Wanted: the seal that closes on the cable in an outdoor cable gland, 10,000 a year.

It sits in a plastic insert. Heights are from the top of a ridge in that insert.
- Below: a groove 4 deep. Its inner side, the ridge, is Ø37.8 at the top and Ø38.9 at the floor. Its outer wall is Ø40.7.
- Above: 16 fingers stand round a bore of Ø40.8, widening to Ø41.2 at their tips, 18 up. They bend inward and press on the seal.
- A metal cone turns against the fingertips and must not rub the seal.
- Round cables of 28 to 35 are pushed through from either end, then sealed and gripped.
- Water at 5 bar outside must pass neither along the cable nor under the seal.
- The seal stays put when the cable is drawn out, yet can be changed by hand.
- -40 to +100 °C, in weather.

A 7 mm range calls for soft rubber that follows the fingers. I use NBR at 65 Shore A, in a weather-protected compound for -40 °C, since an ordinary NBR would stiffen too early.

The shape is a plain sleeve with a 35.5 mm bore, so the largest cable slides through. The outside tapers from 41.1 mm at the top, just inside the fingers. It ends at 17.8 mm, 0.2 mm below the tips, so the cone meets the fingers first.

A foot fills the depth of the groove. Its bore is 37.4 mm at the top, so the ridge stretches it by 1% and friction holds it. Whether it stays put as a cable is drawn out needs a test. Water outside pushes the foot harder onto the ridge. The foot is 40.2 mm outside and clears the groove's outer wall, so no air is trapped.

Both ends of the bore have a lead-in for the cable. It is compression moulded, parted clear of the bore and foot.

The part in CadQuery (millimetres):

```python
"""Sealing ring. The top of the insert's ridge is z = 0; the foot stands below it."""

from math import radians, tan
import cadquery as cq

RIDGE_H = 4
RIDGE_ANGLE = 8
BLEND_R = 0.3
SEAL_BORE_D = 35.5
LEAD_IN_D = 36.5
LEAD_IN_H = 1
SEAL_H = 17.8  # ends under the fingertips, clear of the cone
SEAL_D = 41.1
FOOT_D = 40.2  # clears the groove's outer wall, so that no air is trapped
FOOT_BORE_D = 37.4  # stretched 1% over the ridge, and drawn at its free size
FOOT_CHAMFER_H = 1.5  # lead-in for a cable from below


def slope(run, angle):
    return run * tan(radians(angle))


def half_section(*corners):
    """Corners given as (diameter, height), for a sketch that is revolved."""
    return [(d / 2, z) for d, z in corners]


toe_d = FOOT_BORE_D + 2 * slope(RIDGE_H, RIDGE_ANGLE)
seal = (
    cq.Workplane("XZ")
    .polyline(half_section(
        (SEAL_BORE_D, FOOT_CHAMFER_H),
        (FOOT_BORE_D, 0),
        (toe_d, -RIDGE_H),
        (FOOT_D, -RIDGE_H),
        (SEAL_D, SEAL_H),
        (LEAD_IN_D, SEAL_H),
        (SEAL_BORE_D, SEAL_H - LEAD_IN_H)))
    .close()
    .revolve(360, (0, 0, 0), (0, 1, 0))
    .faces("<Z").edges().fillet(BLEND_R)
)

result = seal
```
